Between the skirt and the upper rings of a robot's stacked body lies a plain grey-white tier, 14 mm high, on the shared outline of 277 x 180 mm with R56 front and R2 rear corners. From below, the skirt's spigot enters it by 5 mm, its outer face 3.4 mm inside the outline; the ring above has a socket 3 mm inside the outline and needs a spigot of the same kind to sit on. The skirt is in two parts: the rear one's top edge stands 2 mm inside the outline, and just ahead of the split both edge and spigot are missing for 30 mm on each side. The joints are glued and carry up to 150 N from a hand on the roof, and one band a year is needed.

The spigot below and the one above lie on the same line, so the wall has to move inward within the band's own 14 mm. The lower 10 mm keeps a 3 mm wall, which leaves 0.4 mm round the skirt's spigot. Then the inside slopes in by 2 mm at 45 degrees, and on that ledge stands the band's own lip: 1.6 mm thick, 5 mm high, with a 0.6 mm lead-in.

At 45 degrees each layer rests on the one below, so the band prints upright, lip on top, without supports. Over the front skirt the load goes straight down through the wall. Over the rear one only the wall's inner 1 mm rests on the skirt, along some 330 mm, so even the whole 150 N presses there with less than 0.5 N/mm2. On the middle of one 30 mm gap, 150 N would bend the 3 x 14 mm wall with 150 x 30 / 4 = 1125 N mm, which is 11.5 N/mm2 against about 50 for PLA. So PLA is strong enough, and a separate print gives the grey-white colour without paint.

Five slits, 1.2 mm high, run along the lower edge in front and on the right side, with a small notch in the upper edge.

The part in CadQuery (millimetres):

```python
"""Band."""

import cadquery as cq

SHELL_REAR, SHELL_FRONT, SHELL_HALF, NOSE_R, TAIL_R = -112, 165, 90, 56, 2
BAND_H = 14
WALL, LIP_PLAY, LIP_T, LIP_H, LEAD_IN = 3, 0.4, 1.6, 5, 0.6
LIP_OUT = WALL + LIP_PLAY
LIP_IN = LIP_OUT + LIP_T
SEAM_INSET = 2
BAND_SLITS, BAND_SIDE_SLITS, SLIT_H, BAND_NOTCH = [(-29, -24), (-12, -1), (5, 9)], [(26, 33), (37, 46)], 1.2, (0, 6)


def plan(inset, z=0):
    """The shell's outline at height z, drawn in by inset."""
    outline = (
        cq.Sketch()
        .push([((SHELL_FRONT + SHELL_REAR) / 2, 0)])
        .rect(SHELL_FRONT - SHELL_REAR - 2 * inset, 2 * (SHELL_HALF - inset))
        .reset()
        .vertices(">X")
        .fillet(NOSE_R - inset)
        .reset()
    )
    if inset < SEAM_INSET:
        outline = outline.vertices("<X").fillet(TAIL_R - inset).reset()
    return cq.Workplane("XY", origin=(0, 0, z)).placeSketch(outline)


def windows(plane, offset, spans, low, high):
    """Rectangles on a plane: one for each (from, to) across, all from low to high."""
    sketch = cq.Workplane(plane).workplane(offset=offset)
    for a, b in spans:
        sketch = sketch.moveTo((a + b) / 2, (low + high) / 2).rect(abs(b - a), high - low)
    return sketch


def lip(z):
    """The spigot on top of a tier, before it is hollowed"""
    return plan(LIP_OUT, z).extrude(LIP_H).faces(">Z").edges().chamfer(LEAD_IN)


def tier_room(height, floor=0):
    """The room inside a tier: it narrows at 45 degrees to carry the lip that locates the next tier."""
    corbel = LIP_IN - WALL
    return (
        plan(WALL, floor).extrude(height - 2 * corbel - floor)
        .union(plan(WALL, height - 2 * corbel).extrude(corbel, taper=45))
        .union(plan(LIP_IN, height - corbel).extrude(corbel + LIP_H))
    )


band = (
    plan(0).extrude(BAND_H)
    .union(lip(BAND_H))
    .cut(tier_room(BAND_H))
    .cut(windows("YZ", SHELL_FRONT, BAND_SLITS, 0, SLIT_H).extrude(-WALL))
    .cut(windows("XZ", SHELL_HALF, BAND_SIDE_SLITS, 0, SLIT_H).extrude(-WALL))
    .cut(windows("XZ", SHELL_HALF, [BAND_NOTCH], BAND_H - 3, BAND_H).extrude(-WALL))
)

result = band
```
